A toggle holds a circuit breaker's contacts shut, and this is its lower link. It joins an 8 mm foot pin to an 8 mm knee pin, 68 mm apart. An 8 mm push pin, fixed in the link 45 mm from the foot, sticks out on both sides; the closing lever strikes it with up to 1.2 kN square to the link. Two upper links run at the knee with their inner faces 6.2 mm apart. The closed link comes to rest with its edge on a 28 mm sleeve, whose axis is 54 mm from the foot pin. Dead centre lies 28° from the line between foot pin and sleeve, and the link must stop 2 to 4° beyond it, toward the sleeve. Closed, it carries about 800 N. Greased once, 10,000 operations; 4,000 pieces a year.

The link's own edge is the toggle's stop, so its width sets the closed angle. With 9 mm from centre line to edge, sin a = (14 + 9) / 54 gives 25.2°, which is 2.8° past dead centre. That makes it 18 mm wide with round ends.

It is 6 mm thick, to run between the upper links with 0.1 mm on each side. The push pin's blow bends it most: 1,200 x 45 x 23 / 68 = 18,300 N mm. Across the hole the section modulus is about 295 mm³, so the stress is 62 MPa. The closed load adds only 800 / 60 = 13 MPa.

Flat C45 plate suits this. The outline is laser cut, the holes are drilled, and the piece is quenched and tempered so that holes and stop edge resist wear. The holes are ground afterwards. The middle one is 0.03 mm under size to grip the push pin.

CAD program (build123d, mm):

```python
"""Lower link, drawn where it stands in the open breaker: y runs back from the breaker's front, z is up.
The foot pin is at MAIN_PIN, the knee pin at KNEE, and the sleeve's axis at CAMSHAFT."""

from math import acos, atan2, cos, degrees, dist, radians, sin
from build123d import *

TIGHT = 0.03  # interference of pressed pins, studs and bushes
POLE_SHAFT = (132, 238)
CAMSHAFT = (88, 152)
CRANK_R = 30
CRANK_OPEN = -115
MAIN_R = 54
MAIN_SWING = 17.5
LOWER_LINK = 68
UPPER_LINK = 57.5
PUSH_AT = 45
LINK_HALF = 9


def polar(centre, radius, angle):
    return centre[0] + radius * cos(radians(angle)), centre[1] + radius * sin(radians(angle))


def heading(a, b):
    return degrees(atan2(b[1] - a[1], b[0] - a[0]))


def knuckle(a, reach_a, b, reach_b, side=1):
    """Where two links from a and b meet."""
    span = dist(a, b)
    return polar(a, reach_a, heading(a, b) + side * degrees(acos((reach_a**2 + span**2 - reach_b**2) / (2 * reach_a * span))))


CRANK_PIN = polar(POLE_SHAFT, CRANK_R, CRANK_OPEN)
MAIN_PIN = polar(CAMSHAFT, MAIN_R, 180 + MAIN_SWING)
KNEE = knuckle(MAIN_PIN, LOWER_LINK, CRANK_PIN, UPPER_LINK)
PUSH_PIN = polar(MAIN_PIN, PUSH_AT, heading(MAIN_PIN, KNEE))
CUT = Mode.SUBTRACT
ORIGIN = (0, 0)


def wrap(*circles):
    """The outline round circles (centre, radius), taken anticlockwise."""
    pairs = list(zip(circles, circles[1:] + circles[:1]))
    normals = [heading(a, b) - degrees(acos((ra - rb) / dist(a, b))) for (a, ra), (b, rb) in pairs]
    with BuildSketch(mode=Mode.PRIVATE) as sketch:
        with BuildLine():
            for ((a, ra), (b, rb)), normal, following in zip(pairs, normals, normals[1:] + normals[:1]):
                Line(polar(a, ra, normal), polar(b, rb, normal))
                ThreePointArc(polar(b, rb, normal), polar(b, rb, normal + (following - normal) % 360 / 2), polar(b, rb, following))
        make_face()
    return sketch.sketch


def slot(a, b, width):
    return wrap((a, width / 2), (b, width / 2))


def discs(diameter, *centres):
    with BuildSketch(mode=Mode.PRIVATE) as sketch:
        with Locations(*centres or [ORIGIN]):
            Circle(diameter / 2)
    return sketch.sketch


def prism(plane, sketches, start, end, mode, draft, rounded):
    base = plane.offset(start)
    way = plane.z_dir * (1 if end > start else -1)
    faces = [base * face for sketch in (sketches if isinstance(sketches, list) else [sketches]) for face in sketch.faces()]
    if not draft and not rounded:
        return extrude(faces, abs(end - start), way, mode=mode)
    blocks = [extrude(face, abs(end - start), way, mode=Mode.PRIVATE).solid() for face in faces]
    if draft:
        blocks = [block.draft([wall for wall in block.faces() if abs(wall.normal_at().dot(way)) < 0.5], Plane(base.origin, z_dir=way), draft)
                  for block in blocks]
    if rounded:
        blocks = [block.fillet(rounded, block.faces().sort_by(Axis(base.origin, way))[-1].edges()) for block in blocks]
    return add(blocks, mode=mode)


def along_x(sketch, start, end, mode=Mode.ADD, draft=0, rounded=0):
    """Extrudes a (y, z) sketch; with draft it narrows toward the end, with a negative one it widens. The end's edges may be rounded."""
    prism(Plane.YZ, sketch, start, end, mode, draft, rounded)


def make_flat(thickness, shape, *holes):
    """A flat piece that stands across x, from x = 0."""
    with BuildPart() as plate:
        along_x(shape, 0, thickness)
        along_x(list(holes), 0, thickness, CUT)
    return plate.part


result = make_flat(6, slot(MAIN_PIN, KNEE, 2 * LINK_HALF), discs(8, MAIN_PIN, KNEE), discs(8 - TIGHT, PUSH_PIN))
```
